Design the fixed axle for the front wheel of a rubber crawler.

Measured from the wheel's middle plane, two bronze bushes of 30 mm bore reach from 0.7 to 30.7 mm on each side. A grease seal for a 30 mm shaft follows, out to 37.7 mm. The arms that hold the axle are bored 30 mm and reach from 40.4 to 65.8 mm. The frame's side plates begin at 67 mm, and the arms slide along them. An M8 set screw in each arm clamps the axle.

The belt and its spring load the wheel with up to 29 kN. It turns at about 45 rpm in mud and water, on grease that is packed in at assembly. Four axles a year will do.

Only 1.2 mm is free outside each arm, so there is no room for a head, a nut or a clip. The axle is a plain bar 131.6 mm long, flush with the arms' outer faces, and the set screws alone hold it. Each end has to lead it through the seals, and a 1 mm chamfer could cut them: it stands at 45 degrees and leaves the end 27.96 mm thick, where a seal for a 30 mm shaft wants 15 to 30 degrees and about 27.3 mm. So each end has a taper 1.5 mm deep and 4 mm long, which is 21 degrees down to 26.96 mm, with its edges rounded to 1 mm.

The taper leaves 21.2 mm of seat in each arm, and the set screw bears well inside it. The axle is loaded like a short beam: 14.5 kN at the middle of each seat, 35.3 mm from the middle of each bush's load. That makes 512 N m, or 193 MPa in a 30 mm bar. 42CrMo4 carries it with a wide margin.

The bushes see 29 kN on 60 × 30 mm, or 16 MPa. Bushes and seals both wear a soft shaft when grit gets in, so the axle is turned, induction-hardened where it bears, and ground to 29.96 mm.

The part in build123d (millimetres):

```python
"""Idler axle, along z: one end lies on z = 0, the other at z = -131.6, and the wheel's middle plane at z = -65.8."""

import math
from collections import namedtuple
from build123d import *

Eye = namedtuple("Eye", "x y r")  # an outline runs round this centre
X, Y, Z = Vector(1, 0, 0), Vector(0, 1, 0), Vector(0, 0, 1)
PITCH = {4: 0.7, 5: 0.8, 6: 1, 8: 1.25, 10: 1.5, 12: 1.75, 16: 2, 20: 2.5}
PIN_PLAY = 0.04
TRACK_GAP = 67  # half the room between the side plates
YOKE_PLAY = 1.2


def turn(point, degrees):
    a = math.radians(degrees)
    return (point[0] * math.cos(a) - point[1] * math.sin(a), point[0] * math.sin(a) + point[1] * math.cos(a))


def bearing_to(a, b):
    return math.degrees(math.atan2(b[1] - a[1], b[0] - a[0]))


def facing(point, way):
    """A place whose z points along way."""
    return Plane(origin=point, x_dir=Y if abs(way.X) > 0.5 else X, z_dir=way).location


def outline(*corners):
    """A face, anticlockwise through corners (x, y), rounded corners (x, y, radius) and Eyes."""
    lines = []
    for a, b in zip(corners, corners[1:] + corners[:1]):
        ra, rb = (c.r if isinstance(c, Eye) else 0 for c in (a, b))
        angle = bearing_to(a, b) - math.degrees(math.asin((rb - ra) / math.dist(a[:2], b[:2])))
        out = Vector(turn((0, -1), angle))
        lines.append([Vector(a[:2]) + out * ra, Vector(b[:2]) + out * rb, Vector(turn((1, 0), angle))])
    arcs = []
    for corner, before, after in zip(corners, lines[-1:] + lines, lines):
        if len(corner) == 3:
            if not isinstance(corner, Eye):
                back = corner[2] * math.tan(math.radians(before[2].get_angle(after[2])) / 2)
                before[1], after[0] = before[1] - before[2] * back, after[0] + after[2] * back
            arcs.append(Edge.make_tangent_arc(before[1], before[2], after[0]))
    face = Face(Wire.combine(arcs + [Edge.make_line(a, b) for a, b, _ in lines if (b - a).length > 1e-6])[0])
    return face if face.normal_at().Z > 0 else -face


def drill(d, depth, places):
    with Locations(*places):
        Cylinder(d / 2, depth, align=(Align.CENTER, Align.CENTER, Align.MAX), mode=Mode.SUBTRACT)


def tap(d, depth, places):
    """Blind threads, with the core hole three pitches deeper."""
    drill(d, depth, places)
    drill(round(d - PITCH[d], 1), depth + 3 * PITCH[d], places)


def lathe(*profile, mode=Mode.ADD):
    """Revolves a profile of (radius, z) about z."""
    revolve(Plane.XZ * outline(*profile), Axis.Z, mode=mode)


d = 30
length = 2 * (TRACK_GAP - YOKE_PLAY)
thread = 0
lead, deep, edge = 4, 1.5, 1  # the taper that leads each end through the seals: length, depth, and the radius of its edges

r = (d - PIN_PLAY) / 2
with BuildPart() as part:
    lathe((0, -length), (r - deep, -length, edge), (r, lead - length, edge), (r, -lead, edge), (r - deep, 0, edge), (0, 0))
    if thread:
        tap(thread, 26, [Pos(), facing((0, 0, -length), -Z)])

result = part.part
```
